- Upper row of teeth for a singing android head; it also carries the fixed right half of the upper lip.
- Datum: the neck joint's centre; x to the figure's left, the face looks to -y, z up.
- Hangs under two frame lugs that end at z = 7.5, with pilot holes for 2.2 mm screws at x = ±9.4, y = -60.
- The right lip half stands on it at z = 7.5. The rear edge of its floor lies at y = -67, from x = -21 to the middle, and must not slide back. Its pilot hole, also for a 2.2 mm screw from below, is at (-10.5, -73).
- The left lip half moves just above, from z = 7.7 up.
- With the mouth shut, the lower teeth reach up to z = -3.
- The mouth's opening is 66 wide at that height.
- Seen from close by whenever it sings. 40,000 a year.

Twelve loose teeth would mean twelve glue joints, so teeth and palate are one white ABS moulding.

The palate is a 2 mm plate from z = 5.5 to 7.5. Its top meets the frame's lugs and the lip's floor in one plane. Three 2.5 mm holes pass the screws from below. A ridge 1.6 high stands right behind the lip's floor at y = -67 and keeps it from sliding back. It stops short of the middle, clear of the moving half.

The teeth follow an arch about 58 mm wide with the palate, inside the 66 mm opening. They are 6.8 to 7.6 wide and 8 high, so their tips end at z = -2.5, half a millimetre above the lower row. Each thins from 4 mm at the root to 1.2 at the tip and narrows as well, which lets the row draw straight down. A low wall, 6.2 high, joins them behind and closes the gaps.

The part in CadQuery (millimetres):

```python
"""Upper teeth."""

import math
import cadquery as cq

SIDES = (1, -1)  # the figure's left, then its right
DRAFT = 1
LIP_BOTTOM = 7.5
LIP_GAP = 0.4
UPPER_TEETH = ((3.6, -85, 8, 7.6), (10.2, -82.8, 30, 6.8), (15.4, -78.4, 50, 7.2), (19.4, -72.8, 60, 7), (22.6, -66.8, 64, 7),
    (25.2, -60.2, 70, 7.6))
TOOTH_SECTIONS = ((0, 0, 4), (3.5, 0.35, 3.6), (6.5, 1.3, 2.6), (8, 3, 1.2))  # height, loss of width, thickness
UPPER_GUM_Z = 5.5
GUM_THICK = 2
SMALL, LARGE = 2.2, 2.9
CLEAR = {SMALL: 2.5, LARGE: 3.2}
LUG_X = 9.4
PALATE_SCREW_Y = -60
LIP_FLOOR = (-21, -67)
LIP_LUG = (-10.5, -73)
LIP_RIDGE = 1.6


def level(z):
    """Workplane with x, y as drawn; it faces up."""
    return cq.Workplane("XY", origin=(0, 0, z))


def stride(centre, radius, angle):
    """The point at this distance and angle from the centre."""
    return centre[0] + radius * math.cos(math.radians(angle)), centre[1] + radius * math.sin(math.radians(angle))


def mirrored(points, side=-1):
    return [(side * p[0], *p[1:]) for p in points]


def drafted(corners, z, height, taper):
    """A prism that hangs from the level z and narrows by the taper, with sharp corners; the corners run anticlockwise."""
    up = cq.Vector(0, 0, 1)
    inset = height * math.tan(math.radians(taper))
    root = [cq.Vector(x, y, z) for x, y in corners]
    tip = []
    for before, here, after in zip([root[-1], *root[:-1]], root, [*root[1:], root[0]]):
        a, b = (here - before).normalized(), (after - here).normalized()
        tip.append(here + up.cross(a + b) * (inset / (1 + a.dot(b))) - up * height)
    loops = [root, tip]
    for i in range(len(root)):
        j = (i + 1) % len(root)
        loops.append([root[i], root[j], tip[j], tip[i]])
    faces = [cq.Face.makeFromWires(cq.Wire.makePolygon(loop, close=True)) for loop in loops]
    return cq.Workplane(obj=cq.Solid.makeSolid(cq.Shell.makeShell(faces)))


def tooth_row(body, teeth, z):
    """Teeth that hang from the level z, joined behind by a low wall."""
    for x, y, turn, wide in teeth:
        sections = [level(-high).ellipse((wide - narrower) / 2, thick / 2).val() for high, narrower, thick in TOOTH_SECTIONS]
        tooth = cq.Workplane(obj=cq.Solid.makeLoft(sections))
        for side in SIDES:
            body = body.union(tooth.rotate((0, 0, 0), (0, 0, 1), side * turn).translate((side * x, y, z)))
    outer, inner = ([stride((x, y), reach, turn - 90) for x, y, turn, _ in teeth] for reach in (0.7, -2.3))
    return body.union(drafted([*mirrored(outer[::-1]), *outer, *inner[::-1], *mirrored(inner)], z, 6.2, DRAFT))


def gum_outline(teeth, back):
    edge = [stride((x, y), 2.4, turn - 90) for x, y, turn, _ in teeth]
    edge += [stride(edge[-1], 4.5, teeth[-1][2]), back]
    corners = [*mirrored(edge[::-1]), *edge]
    return cq.Sketch().polygon([*corners, corners[0]]).vertices().fillet(1)


def both(rows):
    return [(side * row[0], *row[1:]) for row in rows for side in SIDES]


teeth = level(UPPER_GUM_Z).placeSketch(gum_outline(UPPER_TEETH, (25, -55))).extrude(GUM_THICK)
teeth = tooth_row(teeth, UPPER_TEETH, UPPER_GUM_Z)
ridge = (
    level(LIP_BOTTOM)
    .moveTo(LIP_FLOOR[0], LIP_FLOOR[1])
    .rect(-LIP_GAP - LIP_FLOOR[0], LIP_RIDGE, centered=False)
    .extrude(LIP_RIDGE)
)
teeth = teeth.union(ridge)
holes = (
    level(UPPER_GUM_Z)
    .pushPoints([LIP_LUG, *both([(LUG_X, PALATE_SCREW_Y)])])
    .circle(CLEAR[SMALL] / 2)
    .extrude(GUM_THICK)
)
teeth = teeth.cut(holes)

result = teeth
```
